Four of these distribute battery current to an aircraft's lift motors, two for each battery. One carries a single pole: 150 A for minutes and 380 A for seconds.

Datum is the bar's middle. The feed cable's ring lug, for M6, is screwed down there. Two M6 lugs lie under one screw 66 mm to each side, and each end takes half the current. M4 screws hold the bar on an insulating plate 45 mm to each side. The lug tongues are 12 mm wide.

Neighbouring bars lie 22 mm apart, centre to centre, at up to 101 V. A cover leaves 168 mm of length for each. All lugs are fitted from above, with no access to nuts below. 80 a year.

Current and screw threads size this bar. Copper keeps the loss low, and a laser cuts the blank from 6 mm plate. The threads are then made in a jig.

Nuts can't be reached, so the three M6 terminals are tapped straight into the bar. Six millimetres of thickness gives them one diameter of thread.

The width is 12 mm, the same as the lugs, which leaves 10 mm of air to the next bar. The tightest section is at the middle thread, (12 - 6) x 6 = 36 mm². Half the peak current, 190 A, gives 5.3 A/mm² there for seconds, and hover gives 2.1 A/mm².

The bar is 150 mm long, so 9 mm remains beyond each end terminal. Its corners are rounded by 3 mm, and tumbling takes off burrs that could cut a lead. The two fixing holes are 4.5 mm, clear for M4.

The model, in CadQuery:

```python
"""Bus bar."""

import cadquery as cq

CLEAR = {3: 3.4, 4: 4.5, 5: 5.5, 6: 6.6, 8: 9.0}
BAR_SIZE = (150, 12, 6)
BAR_SCREW_X = 45
TERMINAL_X = 66

bar = (
    cq.Workplane("XY")
    .box(*BAR_SIZE)
    .edges("|Z")
    .fillet(3)
)

# M4 clearance holes
bar = (
    bar.faces(">Z")
    .workplane(origin=(0, 0, 0))
    .pushPoints([(k * BAR_SCREW_X, 0) for k in (-1, 1)])
    .hole(CLEAR[4])
)

# M6 terminal holes
bar = (
    bar.faces(">Z")
    .workplane(origin=(0, 0, 0))
    .pushPoints([(k * TERMINAL_X, 0) for k in (-1, 0, 1)])
    .hole(6)
)

result = bar
```
